A friction hinge holds a quadcopter's arm wherever it is left while folding. This part is the fixed face that the friction lining rubs on.

- Datum: hinge axis. A pin of 8 mm passes through and must not be touched by the friction load.
- Lining: 10 inside, 18 outside, pressed on with 2.1 kN at a friction of 0.35.
- Behind the part: one of a hinge's two lies flat on the fixed side; the other is pressed by a sleeve round the pin, 8 inside and 12 outside.
- Fixed side: a 3 mm dowel stands parallel to the pin, 10.5 mm from it, and must stop all rotation.
- Space along the pin: 1.5 mm.
- Torque to hold: 5 N m on each part.
- Outdoors, with rain and grit; no grease allowed.
- Two in each hinge, four hinges: 1,200 a year.

The lining needs a hard, flat face that won't rust, so the washer is cut by laser from 1.5 mm 301 spring strip and tumbled to take off the burr. It needs no bend and no tool.

The disc is 18 mm across, the same as the lining. Where the washer lies on the fixed side, the lining bears on its whole face at 2,100 N / 176 mm² = 12 MPa. Under the sleeve the load spreads through 1.5 mm of steel to only about 15 mm across, so there a new lining starts at about 2,100 N / 98 mm² = 21 MPa, until it beds in. The 9 mm hole clears the pin by 0.5 mm all round.

A tail 18 mm wide reaches 14 mm from the axis and has two round 3.2 mm holes for two 3 mm dowels, 12 mm apart across the tail and 10.5 mm back from the hinge axis. The dowels hold the torque as a pair, at 5 N m / 12 mm = 420 N each, or about 93 MPa over 3 x 1.5 mm, which the hard strip carries easily. Their play shifts the washer by less than 0.3 mm at the pin, where it has 0.5 mm. The rest is for small errors in the dowels' distance from the pin.

A fork round one dowel would miss the need to keep the friction load off the pin. One dowel can't hold a torque alone: at 10.5 mm it takes 480 N, which needs an equal push the other way. What friction on the washer's back doesn't give, the pin must, so the washer would shift until its hole leaned on the pin with up to 480 N. It wouldn't turn the pin, but it would load it sideways.

The fixed side's designer is therefore asked for two 3 mm dowels at each washer in place of the single one, each 6 mm to the side of where it stands, as the tail has no hole there.

The model, in CadQuery:

```python
"""Keyed washer."""

import cadquery as cq

PIN_D = 8
KNUCKLE_R = 9
KEY_WASHER_T = 1.5
KEY_AT = 10.5
KEY_APART = 12
KEY_TAIL = (14, 18)
KEY_D = 3


def key_washer(thickness):
    """Its tail takes two dowels in the fixed side, which keep it off the pin."""
    length, width = KEY_TAIL
    return (
        cq.Workplane("XY")
        .moveTo(0, -width / 2)
        .threePointArc((KNUCKLE_R, 0), (0, width / 2))
        .lineTo(-length, width / 2)
        .lineTo(-length, -width / 2)
        .close()
        .pushPoints([(-KEY_AT, -KEY_APART / 2), (-KEY_AT, KEY_APART / 2)])
        .circle(KEY_D / 2 + 0.1)
        .pushPoints([(0, 0)])
        .circle(PIN_D / 2 + 0.5)
        .extrude(thickness)
    )


result = key_washer(KEY_WASHER_T)
```
